- The turning bowl of a bakery dough mixer: at least 76 litres to the brim, for 53 kg of dough.
- Datum: the bowl's axis and its underside.
- Below, a flat ring of 280 mm inside and 370 mm outside diameter carries it and turns it.
- The hook sweeps out to about 273 mm from the axis and down to about 9 mm above the underside. It should pass the wall and floor with 3 to 8 mm to spare.
- Two rollers press on the outside of the wall, 267 to 287 mm up. Their axle heads reach 297 mm up, so anything that stands out from the wall must stay above that.
- The machine passes a 700 mm doorway, with a guard rail round the rim.
- Food contact; wiped in place every day, no crevices.
- 500 a year; no money for press tools.

Deep drawing would need dies that 500 a year can't pay for, so the bowl is spun from stainless 304 in two stages with an anneal between.

The inside radius of 278 mm follows from the hook's sweep and leaves about 5 mm. The height is 323 mm: π × 278² × 321 less 1.3 litres for the corner gives 76.7 litres. The 60 mm corner suits spinning and a cloth, and still leaves a flat underside 436 mm across for the 370 mm ring.

A wall of 2 mm is enough. Over the ring's 280 mm opening, the dough bends the floor by 0.75 × 0.00214 × 140² / 2² = 8 MPa.

The rim is rolled outward into a 20 mm bead, which stiffens the wall and gives a safe edge. It is seal-welded so that no dough gets in. Its underside lies 303 mm up, 6 mm above the axle heads. Polishing comes last, after the ring is welded on.

The model, in CadQuery:

```python
"""Bowl."""

import math

import cadquery as cq

BOWL_R, BOWL_WALL, BOWL_CORNER, BOWL_Z = 278, 2, 60, 333
RIM_Z, RIM_R, RIM_CURL = 646, 10, 320  # the bead is rolled shut and seal-welded to the wall

rim = (BOWL_R + RIM_R, RIM_Z - BOWL_Z)


def curl_point(r, turn):
    """Point on the curl of radius r, turned clockwise from the wall."""
    a = math.radians(180 - turn)
    return (rim[0] + r * math.cos(a), rim[1] + r * math.sin(a))


corner_x = BOWL_R - BOWL_CORNER
corner_z = BOWL_WALL + BOWL_CORNER

result = (
    cq.Workplane("XZ")
    .moveTo(0, 0)
    .lineTo(corner_x, 0)
    .tangentArcPoint((BOWL_R + BOWL_WALL, corner_z), relative=False)
    .lineTo(BOWL_R + BOWL_WALL, rim[1])
    .threePointArc(
        curl_point(RIM_R - BOWL_WALL, RIM_CURL / 2),
        curl_point(RIM_R - BOWL_WALL, RIM_CURL),
    )
    .lineTo(*curl_point(RIM_R, RIM_CURL))
    .threePointArc(curl_point(RIM_R, RIM_CURL / 2), (BOWL_R, rim[1]))
    .lineTo(BOWL_R, corner_z)
    .tangentArcPoint((corner_x, BOWL_WALL), relative=False)
    .lineTo(0, BOWL_WALL)
    .close()
    .revolve(360, (0, 0, 0), (0, 1, 0))
)
```
